Forty times a year we need the bar across the top of a twin-tube mast. It carries a folding motor arm at each end. The mast leans 12° aft, and zero is the bar's middle.

Saddles for a 25 mm round press from below, along the mast, at ±27 mm. Their M5 threads are at ±22.5 mm. The screws come from above in 7.9 mm sleeves that bear inside the lower wall. An 8 mm cable way opens in each saddle at ±30.8 mm; a 6.8 mm cable leaves it and turns outward inside the bar.

Hinge spigots, 21.8 mm across and 28 mm long, enter both ends, with shoulders at ±68 mm. Their 4.1 mm cross holes run level and vertical, 13 mm from the shoulder.

Each motor pushes 19 N fore and aft at ±226 mm. It works outdoors, in spray.

The neighbours call for a 25 mm tube with a 22 mm bore, so I saw 136 mm from stock 6063-T6 and anodise it.

The tight spot is the cable's turn. The spigot ends 40 mm from the middle, so the cable must enter before that. A 10 mm hole at 32 mm spans 27 to 37 mm. It sits 1.2 mm outboard of the saddle's way, on the side toward which the cable bends.

These holes are in the lower wall, close to the neutral axis for thrust. There the moment is 19 x 0.199 = 3.8 N m, only 6 MPa.

The screw holes follow the leaning mast: 8 mm above for the sleeve and 5.5 mm below. The hinges stay level, so the rivet holes face straight forward and are turned 12° from square to the screw holes.

The model, in build123d:

```python
"""Motor bar. z runs from the port end to starboard, with the bar's middle at z = 68; x points up the leaning mast, and y aft."""

import math
from build123d import *

TUBE_D = 25
TUBE_WALL = 1.5
SPINE_X = 27
MAST_LEAN = 12
ARM_FOLD_X = 86
RIVET_HOLE = 4.1
RIVET_EDGE = 13
FORK_L = 18
SADDLE_OFFSET = 4.5
SADDLE_SCREW = 5
SLEEVE_HOLE = 8
BAR_L = 2 * (ARM_FOLD_X - FORK_L)
UP = (Align.CENTER, Align.CENTER, Align.MIN)
SIDES = (1, -1)  # starboard, port


def sin(degrees):
    return math.sin(math.radians(degrees))


def cos(degrees):
    return math.cos(math.radians(degrees))


SADDLE_HOLES = [(0, SLEEVE_HOLE, False), (180, SADDLE_SCREW + 0.5, False)]
BAR_HOLES = [hole for s in SIDES for hole in ((BAR_L / 2 + s * (BAR_L / 2 - RIVET_EDGE), -90 - MAST_LEAN, RIVET_HOLE, False),
                                              *[(BAR_L / 2 + s * (SPINE_X - SADDLE_OFFSET), *hole) for hole in SADDLE_HOLES], (BAR_L / 2 + s * (SPINE_X + 5), 180, 10, False))]
diameter = TUBE_D
length = BAR_L
holes = BAR_HOLES

with BuildPart() as piece:
    with BuildSketch():
        Circle(diameter / 2)
        Circle(diameter / 2 - TUBE_WALL, mode=Mode.SUBTRACT)
    extrude(amount=length)
    for at, angle, d, both in holes:
        with Locations(Plane((0, 0, at), z_dir=(cos(angle), sin(angle), 0))):
            Cylinder(d / 2, diameter + 2, align=Align.CENTER if both else UP, mode=Mode.SUBTRACT)

result = piece.part
```
